A small servo motor at 25,300 rpm needs a toothed driver on its 1 mm shaft, which has a flat 0.35 mm from the axis along its last 2.9 mm. With height 0 at the start of that flat, the motor's boss ends 0.2 mm below, and a round chamber surrounds the shaft, of 2 mm radius up to 1.3 mm and 1.5 mm above that, with a ceiling at 3.2 mm, open on one side to a 64-tooth, module 0.18 wheel that lies 6.7 mm away at heights 1.65 to 2.55, has a tip radius of 5.91 mm and must turn at 10/64 speed. Stall torque is 3.8 mN m; make 30,000 a year without pressing on the motor's shaft, and without a hob finer than module 0.3.

Ten teeth at module 0.18 are too fine for our hobs, so the pinion is metal injection moulded in 16MnCr5 and case-hardened.

A press fit would load the motor and could split the part: between the tooth roots and the bore there is only 0.23 mm of steel. The bore is therefore 1.02 mm, a slip fit for retaining compound, and a moulded flat takes the torque.

Below the teeth is a plain collar, 2.5 mm across and 1.3 mm high. It puts 0.74 mm of steel round the shaft and gives the mould a rim to gate on, away from the teeth. It clears the chamber wall beside it by 0.75 mm, but at its top edge, where the chamber narrows, by only 0.25 mm.

The teeth run from 1.3 to 2.9 mm, which covers the wheel's face with about 0.35 mm over at each end. A cone at the bore's mouth guides it onto the shaft.

The model, in CadQuery:

```python
"""Motor pinion."""

import math
import cadquery as cq

PIN_PITCH = 6.7
MESH_1 = dict(module=0.18, pinion=10, shift=0.55, centres=PIN_PITCH, pinion_tip=1.16, wheel_tip=5.91)
PRESSURE_ANGLE = math.radians(20)
ROOT_FILLET = 0.4  # modules, between flank and root
BORE_CHAMFER = 0.1
PINION_H = 2.9
PINION_GAP = 0.02
COLLAR_D = 2.5
COLLAR_H = 1.3
MOTOR_SHAFT_D = 1
SHAFT_FLAT = 0.35  # from the axis; the flat turns the pinion


def involute(angle):
    return math.tan(angle) - angle


def gear_teeth(height, module, teeth, shift, root, tip, thinning, start):
    """Involute teeth with round roots; the first tooth points to the angle start."""
    base = module * teeth / 2 * math.cos(PRESSURE_ANGLE)
    foot = root + module / 4
    gap = (math.pi / 2 - 2 * shift * math.tan(PRESSURE_ANGLE) + thinning / module) / teeth - involute(PRESSURE_ANGLE)
    flank = []
    for k in range(8):
        r = foot + (tip + module / 20 - foot) * (k / 7) ** 1.5
        angle = gap + involute(math.acos(min(1, base / r)))
        flank.append((r * math.cos(angle), r * math.sin(angle)))
    slope = angle + math.acos(base / r)

    # the root arc, and the fillet between it and the radial foot of the flank
    x, y = flank[0]
    root_r = ((x - root) ** 2 + y**2) / (2 * (x - root))
    root_x = root + root_r
    fillet_r = ROOT_FILLET * module
    flank_start = root_x * math.cos(gap) - math.sqrt(
        (root_r - fillet_r) ** 2 - (root_x * math.sin(gap) - fillet_r) ** 2
    )
    fillet_x = flank_start * math.cos(gap) + fillet_r * math.sin(gap)
    fillet_y = flank_start * math.sin(gap) - fillet_r * math.cos(gap)
    root_angle = math.atan2(fillet_y, fillet_x - root_x)
    middle = (root_angle + gap + math.pi / 2) / 2
    root_end = (root_x + root_r * math.cos(root_angle), root_r * math.sin(root_angle))
    fillet_mid = (fillet_x + fillet_r * math.cos(middle), fillet_y + fillet_r * math.sin(middle))
    flank = [(flank_start * math.cos(gap), flank_start * math.sin(gap))] + [
        p for p in flank if math.hypot(*p) > flank_start
    ]
    other = [(x, -y) for x, y in flank]

    space = (
        cq.Workplane("XY")
        .moveTo(*root_end)
        .threePointArc(fillet_mid, flank[0])
        .spline(
            flank[1:],
            tangents=[(math.cos(gap), math.sin(gap)), (math.cos(slope), math.sin(slope))],
            includeCurrent=True,
        )
        .lineTo(tip + module, 0)
        .lineTo(*other[-1])
        .spline(
            other[-2::-1],
            tangents=[(-math.cos(slope), math.sin(slope)), (-math.cos(gap), math.sin(gap))],
            includeCurrent=True,
        )
        .threePointArc((fillet_mid[0], -fillet_mid[1]), (root_end[0], -root_end[1]))
        .threePointArc((root, 0), root_end)
        .close()
        .extrude(height)
        .val()
    )
    spaces = (
        cq.Workplane("XY")
        .polarArray(0, start + 180 / teeth, 360, teeth)
        .eachpoint(lambda loc: space.moved(loc))
    )
    return cq.Workplane("XY").circle(tip).extrude(height).cut(spaces)


def pinion_teeth(height, mesh):
    """Its roots clear the wheel's tips by 0.3 module."""
    root = mesh["centres"] - mesh["wheel_tip"] - 0.3 * mesh["module"]
    return gear_teeth(height, mesh["module"], mesh["pinion"], mesh["shift"], root, mesh["pinion_tip"], 0, 0)


bore = MOTOR_SHAFT_D + PINION_GAP
flat = SHAFT_FLAT + PINION_GAP / 2
half_flat = math.sqrt((bore / 2) ** 2 - flat**2)
shaft_hole = (
    cq.Workplane("XY")
    .moveTo(flat, -half_flat)
    .lineTo(flat, half_flat)
    .threePointArc((-bore / 2, 0), (flat, -half_flat))
    .close()
    .extrude(PINION_H)
)
countersink = cq.Solid.makeCone(bore / 2 + BORE_CHAMFER, 0, bore / 2 + BORE_CHAMFER)

result = (
    cq.Workplane("XY")
    .circle(COLLAR_D / 2)
    .extrude(COLLAR_H)
    .union(pinion_teeth(PINION_H - COLLAR_H, MESH_1).translate((0, 0, COLLAR_H)))
    .cut(shaft_hole)
    .cut(cq.Workplane(obj=countersink))
)
```
